Design the piece that carries a camera mast across the open top of a robot's chassis. The chassis offers two level lips, from 118 to 145 mm either side of the mast's centre, where an upright baffle stands along each lip, with M6 nuts at x ±132, y ±70 mm. Four posts, 20 mm square with M6 threads in their feet, stand on the piece at x ±62, y ±57 mm. It also holds four M5 spacers for the outer shell, at x ±136 and y −88 and +108 mm, and an M20 x 1.5 cable connector in the centre. A jolt puts a tipping moment of 155 N m on the mast, in any direction. Equipment lies close below the lips, so nothing but screw heads and the connector's end may hang under them. The place is sheltered but can be damp. Yearly need: 100.

Since there is no room for ribs below the lips, a flat plate has to carry the moment by its thickness. I choose 8 mm 5052, 288 x 220 mm, laser-cut, with the holes drilled and tapped afterwards.

Tipping toward a front corner is the worst case. The lip screw there reacts with 155 / 4 × √(1 / 0.07² + 1 / 0.132²) = 627 N, which bends the strip ahead of the windows with 627 N × 70 mm = 44 N m at the post. There the strip is 65 mm wide less a 6.6 mm hole: 58.4 × 8² / 6 = 623 mm³, so 70 MPa. The alloy yields near 195 MPa, and the reserve goes into stiffness under the cameras.

Two windows, 70 mm square with 12 mm corners, reach from between the front and rear posts almost to the lips and save 0.2 kg. They leave 12 mm of plate beside each post. The thickness also gives the M5 spacers 8 mm of thread, so they need no nuts below. The posts are screwed from underneath.

The part in CadQuery (millimetres):

```python
"""Bridge."""

import cadquery as cq

CORE_CLEAR_M6 = 6.6
PILLAR_TAP, SOCKET_TAP = 5, 20

BRIDGE_X, BRIDGE_FRONT, BRIDGE_REAR, BRIDGE_T = 144, -100, 120, 8
BRIDGE_SPOTS = [(x, y) for x in (132, -132) for y in (70, -70)]
PILLAR_SPOTS = [(x, y) for x in (136, -136) for y in (-88, 108)]
POST_SPOTS = [(x, y) for x in (62, -62) for y in (57, -57)]
BRIDGE_WINDOW, BRIDGE_WINDOW_X = 70, 82

windows = (
    cq.Workplane("XY")
    .pushPoints([(BRIDGE_WINDOW_X, 0), (-BRIDGE_WINDOW_X, 0)])
    .rect(BRIDGE_WINDOW, BRIDGE_WINDOW)
    .extrude(BRIDGE_T)
    .edges("|Z")
    .fillet(12)
)

bridge = (
    cq.Workplane("XY")
    .center(0, (BRIDGE_FRONT + BRIDGE_REAR) / 2)
    .rect(2 * BRIDGE_X, BRIDGE_REAR - BRIDGE_FRONT)
    .extrude(BRIDGE_T)
    .edges("|Z")
    .fillet(8)
    .cut(windows)
)

result = (
    bridge.faces(">Z")
    .workplane(origin=(0, 0, BRIDGE_T))
    .pushPoints(BRIDGE_SPOTS + POST_SPOTS)
    .hole(CORE_CLEAR_M6)
    .pushPoints(PILLAR_SPOTS)
    .hole(PILLAR_TAP)
    .pushPoints([(0, 0)])
    .hole(SOCKET_TAP)
)
```
